The upper arm of a small posable toy is a hollow white housing, open at the top. Design the black top that closes it and keeps it on the shoulder's pivot pin.

From the pivot's centre (x outward, y fore and aft, z up):
- The pin is 4.5 mm across and lies along y, 8 mm long over its ends. A web joins it to the torso through a slot 5.1 mm wide in the housing's inner side. The arm swings out 40 degrees and must stop there.
- A rubber pad in the housing, under the pin, brakes the swing. With the pin's centre at z 0 it is squeezed by 0.35 mm.
- The housing's rim is level at z 0, and rises on the inner side at x −0.5. Its floor is at z −8.3, and its outer wall's inner face at x 9.
- One 1.7 × 8 mm screw comes up through the floor at x 4 and reaches z −3.2. It is the only fastener.
- A 67 N pull down the arm passes through this part to the pin.
- The shoulder's outline continues upward to z 6.4.
- 200,000 a year, same part left and right.

With a single screw from below, the cap has to clamp the arm and carry its pull. I mould it in black ABS with a boss that runs down to the housing's floor. The boss seats there, so driving the screw home can't change how hard the pin is held.

The boss is 3.3 mm across at its foot. It stands 4 mm outboard of the pin, so a 67 N pull levers the cap against the housing's outer rim, at about x 9.5, and the boss carries 67 × 9.5 / 5.5 = 116 N. Its section round the pilot hole, about 7 mm², sees some 16 MPa; ABS yields at about 40. The pull ends in a quarter-round seat on the pin's top and outer side, with 0.03 mm of clearance.

A tongue 4.8 mm wide fills the slot over the pin's web. Its lower edge is cut to the web's position at 40 degrees and forms the stop. A rib from the boss to the housing's outer wall takes the sideways thrust when a child forces that stop, and its sloping edge guides the cap in.

The dome lies 0.2 mm inside the housing's outline. It is hollowed to about 1.2 mm only outboard of the pin, on both sides of a 3.9 mm middle wall that carries the pull; over the pin it stays solid, some 4 mm thick. That much ABS shrinks as it cools and would leave sink marks in the black top, so the mould must be gated into the solid end, where holding pressure can feed it, and the dome needs a matt texture.

The part in FreeCAD (millimetres):

```python
"""Shoulder cap. Its boss seats on the floor of the block (the housing), and its tongue holds the stud's barrel (the pin) down on the rubber pad."""

import math

import FreeCAD as App
import Part
from FreeCAD import Vector

DRAFT = 1
PLAY = 0.15  # a side, between moulded or cast pieces
RUNNING = 0.03  # a side, round a ball or barrel
SMALL_SCREW = (1.7, 8)  # diameter, length
PILOT = 0.4
SHOULDER_SWING = 40
STUD_BARREL, STUD_HALF, STUD_WEB, STUD_TAPER = 2.25, 2.4, 1.1, 11
STUD_EAR = 1.6  # how far an ear stands out of each end of the barrel
DISH_FLOOR = 6
SHOULDER = (  # z, inner side, outer side, half depth, fullness
    (-10, -2.1, 9.5, 6.1, 2.6), (-9.4, -2.9, 10.3, 6.9, 2.6), (-7.6, -3.3, 10.7, 7.3, 2.6), (-4, -3.5, 10.9, 7.6, 2.6), (-1, -3.4, 10.5, 7.4, 2.7),
    (1.8, -3.3, 9.6, 6.9, 2.7), (4.1, -2.8, 7.9, 5.7, 2.6), (5.8, -1.5, 5.3, 3.7, 2.3), (6.4, 0.6, 3, 1.2, 2))
CAP_EDGE = -0.5
CAP_CORNER = 2.6
CAP_SINK = 0.2
ARM_AXIS = 4
BLOCK_FLOOR = -8.3
BLOCK_WALL = 1.7
CAP_RIB = (0.8, 1.5, 5)  # half width, depth at the block's outer wall, depth at the boss


def slope(degrees):
    return math.tan(math.radians(degrees))


def guide(form):
    """The row at any fraction of the way along smooth curves through the rows of a form."""
    steps = [math.hypot(b[0] - a[0], max(abs(v - u) for u, v in zip(a[1:3], b[1:3]))) for a, b in zip(form, form[1:])]
    stations = [float(sum(steps[:k]) / sum(steps)) for k in range(len(form))]
    sides, depths = Part.BSplineCurve(), Part.BSplineCurve()
    sides.interpolate(Points=[Vector(r[0], r[1], r[2]) for r in form], Parameters=stations)
    depths.interpolate(Points=[Vector(r[0], r[3], r[4]) for r in form], Parameters=stations)

    def row(t):
        side, depth = sides.value(t), depths.value(t)
        return side.x, side.y, side.z, depth.y, depth.z

    return row


def form_point(row, t, angle):
    z, x0, x1, depth, full = row(t)
    c, s = math.cos(angle), math.sin(angle)
    r = (abs(c) ** full + abs(s) ** full) ** (-1 / full)
    return Vector((x0 + x1) / 2 + (x1 - x0) / 2 * r * c, -depth * r * s, z)


def rings(form, inset, angles, count=16):
    """The sections of a form as rings of points, set in by inset; the first and the last are flat."""
    row = guide(form)
    sections = []
    for k in range(count):
        t, ring = k / (count - 1), []
        for a in angles:
            along = form_point(row, min(t + 0.01, 1), a) - form_point(row, max(t - 0.01, 0), a)
            around = form_point(row, t, a + 0.05) - form_point(row, t, a - 0.05)
            ring.append(form_point(row, t, a) - along.cross(around).normalize() * inset)
        if k in (0, count - 1):
            level = sum(q.z for q in ring) / len(ring)
            ring = [Vector(p.x, p.y, level) for p in ring]
        sections.append(ring)
    return sections


def barrel(form, inset=0):
    """The whole body of a form that has no seam."""
    angles = [math.pi * (k / 10 + 1) for k in range(20)]
    wires = []
    for ring in rings(form, inset, angles):
        curve = Part.BSplineCurve()
        curve.interpolate(Points=ring, PeriodicFlag=True, Parameters=[float(k) for k in range(21)])
        wires.append(Part.Wire([curve.toShape()]))
    return Part.makeLoft(wires, True, False, False, 8)


def box(x0, x1, y0, y1, z0, z1):
    return Part.makeBox(x1 - x0, y1 - y0, z1 - z0, Vector(x0, y0, z0))


def prism(outline, y0, y1):
    """An outline (x, z) drawn along Y."""
    points = [Vector(x, y0, z) for x, z in outline]
    return Part.Face(Part.makePolygon(points + points[:1])).extrude(Vector(0, y1 - y0, 0))


def turned(outline, placement):
    """An outline (radius, height) turned about the placement's Z axis; a list in it is a smooth curve."""
    runs = [[Vector(r, 0, h) for r, h in (item if isinstance(item, list) else [item])] for item in outline]
    edges = []
    for run, following in zip(runs, runs[1:] + runs[:1]):
        if len(run) > 1:
            curve = Part.BSplineCurve()
            curve.interpolate(run)
            edges.append(curve.toShape())
        edges.append(Part.makeLine(run[-1], following[0]))
    solid = Part.Face(Part.Wire(edges)).revolve(Vector(0, 0, 0), Vector(0, 0, 1), 360)
    solid.Placement = placement
    return solid


def pilot_hole(x, y, z, depth, screw, pilot=PILOT):
    """The hole that a screw forms its thread in, from z toward +Z, with a lead-in."""
    r = pilot * screw[0]
    return turned(((0, -0.5), (r + 0.3, -0.5), (r + 0.3, 0), (r, 0.3), (r - depth * slope(DRAFT / 2), depth), (0, depth)),
                  App.Placement(Vector(x, y, z), App.Rotation()))


def stud_web(more=0):
    """The outline of the web that tapers from the stud's flange to its barrel."""
    near = STUD_WEB + more
    far = near + (DISH_FLOOR - 0.5) * slope(STUD_TAPER)
    return (0, -near), (0, near), (0.5 - DISH_FLOOR, far), (0.5 - DISH_FLOOR, -far)


def barrel_seat(half=STUD_HALF):
    return Part.makeCylinder(STUD_BARREL + RUNNING, 2 * (half + PLAY), Vector(0, -half - PLAY, 0), Vector(0, 1, 0))


POCKET_END = SHOULDER[2][2] - BLOCK_WALL


def web_room(swing):
    """The room that the stud's web takes at one end of the arm's swing, which it stops."""
    return prism(stud_web(0.05), -STUD_HALF - PLAY, STUD_HALF + PLAY).rotated(Vector(0, 0, 0), Vector(0, 1, 0), swing)


def cap_zone(play):
    """What the cap takes of the shoulder: all above a line that runs out level and rises beside the inner rim."""
    x = CAP_EDGE + play
    zone = prism(((x, 0), (x + 15, 0), (x + 15, 10), (x - 10 * slope(DRAFT), 10)), -10, 10)
    corner = [e for e in zone.Edges if e.CenterOfMass.distanceToPoint(Vector(x, 0, 0)) < 0.001]
    return zone.makeFillet(CAP_CORNER, corner)


def lengthwise(x0, x1, half, z0, z1, draft):
    """A wall or slot in the arm's middle plane; it widens from z0 to z1 by the draft."""
    more = abs(z1 - z0) * slope(draft)
    wires = []
    for z, m in ((z0, 0), (z1, more)):
        points = [Vector(x0 - m, -half - m, z), Vector(x1 + m, -half - m, z), Vector(x1 + m, half + m, z), Vector(x0 - m, half + m, z)]
        wires.append(Part.makePolygon(points + points[:1]))
    return Part.makeLoft(wires, True, True)


def cap_rib():
    """It braces the cap's boss and bears on the block's outer wall, against the thrust of the swing's stop. Its sloping edge leads the cap in."""
    half, short, deep = CAP_RIB
    rib = lengthwise(ARM_AXIS, POCKET_END, half, 0, -deep, -DRAFT * 0.6)
    return rib.common(prism(((ARM_AXIS, 1), (POCKET_END + 1, 1), (POCKET_END + 1, 1 - short), (POCKET_END + short - deep, -deep), (ARM_AXIS, -deep)), -2, 2))


foot = BLOCK_FLOOR
tongue = lengthwise(-2, 4, STUD_HALF, 0, 8, DRAFT * 0.6).cut(web_room(SHOULDER_SWING))
dome = barrel(SHOULDER, CAP_SINK)
plumb = dome.common(Part.makeLine(Vector(5.6, 0, 0), Vector(5.6, 0, 12)))
top = max(plumb.Vertexes, key=lambda v: v.Z)
spot = top.Point
skin = min(dome.Faces, key=lambda f: f.distToShape(top)[0])
normal = skin.normalAt(*skin.Surface.parameter(spot))
button = App.Placement(spot, App.Rotation(Vector(0, 0, 1), normal))

cap = cap_zone(PLAY).fuse(tongue).removeSplitter().common(dome)
room = barrel(SHOULDER, 1.4).common(box(STUD_BARREL + 0.9, 12, -9, 9, -1, 9))
cap = cap.cut(room.cut(lengthwise(0, 12, 1.9, -2, 7, DRAFT)))
boss = turned(((0, foot), (1.65, foot), (1.75, 0.8), (0, 0.8)), App.Placement(Vector(ARM_AXIS, 0, 0), App.Rotation()))
cap = cap.fuse(boss).removeSplitter()
cap = cap.fuse(cap_rib()).removeSplitter()
cap = cap.cut(barrel_seat(STUD_HALF + STUD_EAR))
cap = cap.cut(pilot_hole(ARM_AXIS, 0, foot, 6.5, SMALL_SCREW))
cap = cap.cut(turned(((0, 1), [(0, 0.15), (0.7, 0), (1.3, -0.5)], (1.6, -0.55), (2.4, 0), (2.4, 1)), button))

result = cap.removeSplitter()
Part.show(result)
```
